A crank on a fan's swinging head pushes against a fixed pin on the neck and so sweeps the head. Design the link between them. Take the swivel axis as datum: the fixed pin stands 30 mm to one side, and with the head straight ahead the crank's axis lies 86 mm behind and 11 mm to the same side. The crank's throw is up to 19 mm, and the sweep should be even to left and right. Both pins are 5 mm steel shoulders, 3 mm long, under 9 mm heads. When the drive's overload clutch slips, the push or pull is 37 to 96 N, but a shoved head can bring 530 N. It makes seven strokes a minute, without regular oiling, in 30,000 fans a year.

Length is what matters here. From the fixed pin to the crank's axis is 88 mm, but a link of that length would swing the head 37 degrees one way and 43 the other. At 87 mm it goes 39.5 and 40.1.

I stamp it from brass C260, which runs on the steel shoulders without bushes. At 2.5 mm thick it has 0.5 mm of play under the screw heads, and the 5.15 mm holes turn freely. The eyes are 13 mm wide, wider than the screw heads, and the shank between them is 8 mm.

The 530 N gives 530 / (7.85 × 2.5) = 27 MPa across an eye. In compression the shank would buckle at about 1.4 kN, so it has more than twice the strength needed. The edges are tumbled, and the link is painted with its bearing surfaces masked.

The part in FreeCAD (millimetres):

```python
"""Link. The origin is the centre of the fixed pin's hole, on the lower face, not the swivel axis; x runs to the crank's pin."""

import FreeCAD as App
import Part
from FreeCAD import Vector

LINK_L, LINK_W, LINK_T, LINK_EYE, LINK_HOLE = 87, 8, 2.5, 13, 5.15  # sweeps 80 degrees

LINK_OUTLINE = [
    (-LINK_EYE / 2, LINK_EYE / 2),
    (5, LINK_EYE / 2),
    (10, LINK_W / 2),
    (LINK_L - 10, LINK_W / 2),
    (LINK_L - 5, LINK_EYE / 2),
    (LINK_L + LINK_EYE / 2, LINK_EYE / 2),
]


def upright_edges(shape):
    return [e for e in shape.Edges if abs(e.tangentAt(e.FirstParameter).z) > 0.99]


outline = LINK_OUTLINE + [(x, -y) for x, y in reversed(LINK_OUTLINE)]
points = [Vector(x, y, 0) for x, y in outline]
link = Part.Face(Part.makePolygon(points + points[:1])).extrude(Vector(0, 0, LINK_T))

# the waist's corners lie between the two holes, the ends' corners beyond them
link = link.makeFillet(4, [e for e in upright_edges(link) if 0 < e.CenterOfMass.x < LINK_L])
link = link.makeFillet(6, [e for e in upright_edges(link) if not 0 < e.CenterOfMass.x < LINK_L])

for x in (0, LINK_L):
    link = link.cut(Part.makeCylinder(LINK_HOLE / 2, LINK_T + 2, Vector(x, 0, -1)))

result = link
Part.show(result)
```
